The forewings of a butterfly robot carry most of its weight and are what the audience sees. Design the surface of one wing, 20 a year for both sides.

Datum: the flap axis; s outward, y back from the servo flanges.

- Reach: s about 730, for a span of 1.5 m.
- Main spar, 4 mm: from (14, −33), outward and 14.5° toward the nose, 732 long. Root rod, 4 mm: along s = 24, from y = −8 to 226. Both lie below the surface and are glued to it.
- Edge rods, 1.5 and 2 mm, follow the surface's edge with their middle 2.5 mm inside it, and are glued to it.
- Four ribs are glued to it too, at angles from outward toward the tail: 2.5 mm from (30, −8) at 55°, 313 long; 1.2 mm from (26.5, 154) at 27.5°, 175 long, from (316, −218) at 90°, 416 long, and from (613, −233) at 110°, 126 long.
- Printed fittings fill the root: the front hub out to s = 46 from y = −59 to 6, along the spar to s = 55 and along the root rod to y = 14; the rear one out to s = 42, behind y = 210.
- A cable tie goes round the root rod at y = 58.
- The hindwing's front edge is at y = 256 and must swing past.
- Lift in the downstroke: 3.2 N.
- The pattern has clear spots, closed later with film.
- The cutting bed takes 900 × 600.

A lift of 3.2 N over some 0.19 m² is only about 17 N/m², so a light cloth on rods is enough. I choose ripstop polyester, 0.08 mm thick. The laser cuts it to about 710 × 490 mm, which fits the bed, and melts the edge so that it doesn't fray.

The leading edge bows forward to a drawn-out tip, and the outer edge is hollow, for a butterfly's outline. The rear edge stops at about y = 252, nearly 4 mm ahead of the hindwing.

At the root the cloth ends at s = 22, so it covers the root rod's whole width for glue. Cut-outs leave the hub and the rear fitting free, and a notch 8 mm long lets the cable tie through. Twenty rounded windows make the pattern. Their curves have no sharp corners where a tear could start.

The outline is flat and has no front or back, so the same piece turned over serves the other wing.

The part in OpenSCAD (millimetres):

```openscad
// Forewing skin. x is s, and y is the brief's; z = 0 is the cloth's underside, 2 mm above the flap axis.

$fn = 96;

CLOTH = 0.08;
FORE_EDGE = [[35, -61], [100, -108], [160, -149], [298, -214], [470, -237], [620, -234], [700, -227], [726, -219], [731, -203], [718, -175], [695, -153], [630, -135],
             [570, -113], [515, -72], [467, -21], [431, 35], [388, 100], [340, 168], [294, 224], [268, 244], [215, 252], [150, 250], [48, 240]];
FORE_ROOT = [[48, 207], [22, 207], [22, 62], [29, 62], [29, 54], [22, 54], [22, 17], [44, 9], [44, -20], [60, -38], [58, -52], [43, -54]];
FORE_WINDOWS = [
    [[63, -26], [78, -17], [104, -32], [100, -48], [76, -39]], [[70, -62], [92, -80], [112, -92], [114, -68], [90, -60]],
    [[138, -76], [146, -98], [164, -98], [168, -82]], [[190, -88], [198, -118], [228, -126], [228, -98]],
    [[134, -110], [144, -121], [166, -135], [192, -149], [196, -138], [166, -119], [146, -111]], [[222, -146], [240, -172], [280, -190], [304, -188], [304, -150], [262, -146]],
    [[196, -18], [228, -14], [246, 10], [240, 36], [212, 22]], [[146, 8], [168, 0], [180, 28], [166, 50], [144, 40]],
    [[174, 62], [196, 40], [216, 58], [208, 84], [184, 84]], [[214, 96], [234, 72], [258, 84], [256, 106], [228, 108]],
    [[258, 26], [290, 22], [302, 42], [270, 52]], [[272, 110], [288, 78], [303, 84], [290, 118]], [[216, 202], [246, 192], [260, 210], [244, 228], [220, 226]],
    [[342, -150], [340, -192], [362, -210], [400, -212], [416, -185], [408, -148], [375, -140]], [[434, -160], [442, -198], [468, -216], [500, -215], [503, -190], [490, -169], [460, -160]],
    [[338, -106], [364, -114], [372, -86], [366, -62], [345, -68]], [[386, -60], [396, -98], [422, -104], [442, -72], [438, -28], [414, -20], [392, -32]],
    [[458, -60], [464, -100], [490, -138], [514, -144], [517, -112], [496, -82], [474, -60]], [[342, -46], [356, -42], [358, -18], [345, -12]], [[358, 24], [376, 18], [382, 40], [366, 54]]];

// Slope at a of the cubic through four points, by chord length
function end_slope(a, b, c, d) =
    let (h0 = norm(b - a), h1 = norm(c - b), h2 = norm(d - c),
         s0 = (b - a) / h0, s1 = (c - b) / h1, s2 = (d - c) / h2,
         e0 = (s1 - s0) / (h0 + h1), e1 = (s2 - s1) / (h1 + h2),
         f = (e1 - e0) / (h0 + h1 + h2))
    s0 - h0 * e0 + h0 * (h0 + h1) * f;

// Slopes from point i on that keep the curvature continuous;
// the slope before point i is a + b * (slope at i)
function slopes(h, s, last, a, b = 0, i = 1) =
    i == len(h) ? [last] :
    let (w = 2 * (h[i - 1] + h[i]) + h[i] * b,
         a1 = (3 * (h[i] * s[i - 1] + h[i - 1] * s[i]) - h[i] * a) / w,
         b1 = -h[i - 1] / w,
         rest = slopes(h, s, last, a1, b1, i + 1))
    concat([a1 + b1 * rest[0]], rest);

// Cubic spline through the points, without its last point
function spline(p, first, last, steps = ceil($fn / 4)) =
    let (n = len(p) - 1,
         h = [for (i = [0 : n - 1]) norm(p[i + 1] - p[i])],
         s = [for (i = [0 : n - 1]) (p[i + 1] - p[i]) / h[i]],
         m = concat([first], slopes(h, s, last, first)))
    [for (i = [0 : n - 1], k = [0 : steps - 1])
        let (u = k / steps, v = 1 - u)
        v * v * (1 + 2 * u) * p[i] + u * u * (3 - 2 * u) * p[i + 1]
            + h[i] * u * v * (v * m[i] - u * m[i + 1])];

function open_spline(p) =
    let (n = len(p) - 1)
    concat(spline(p, end_slope(p[0], p[1], p[2], p[3]),
                  -end_slope(p[n], p[n - 1], p[n - 2], p[n - 3])), [p[n]]);

function closed_spline(p) =
    let (seam = end_slope(p[0], p[1], p[2], p[3]))
    spline(concat(p, [p[0]]), seam, seam);

module window(points) {
    polygon(closed_spline(points));
}

linear_extrude(height = CLOTH)
    difference() {
        polygon(concat(open_spline(FORE_EDGE), FORE_ROOT));
        for (points = FORE_WINDOWS)
            window(points);
    }
```
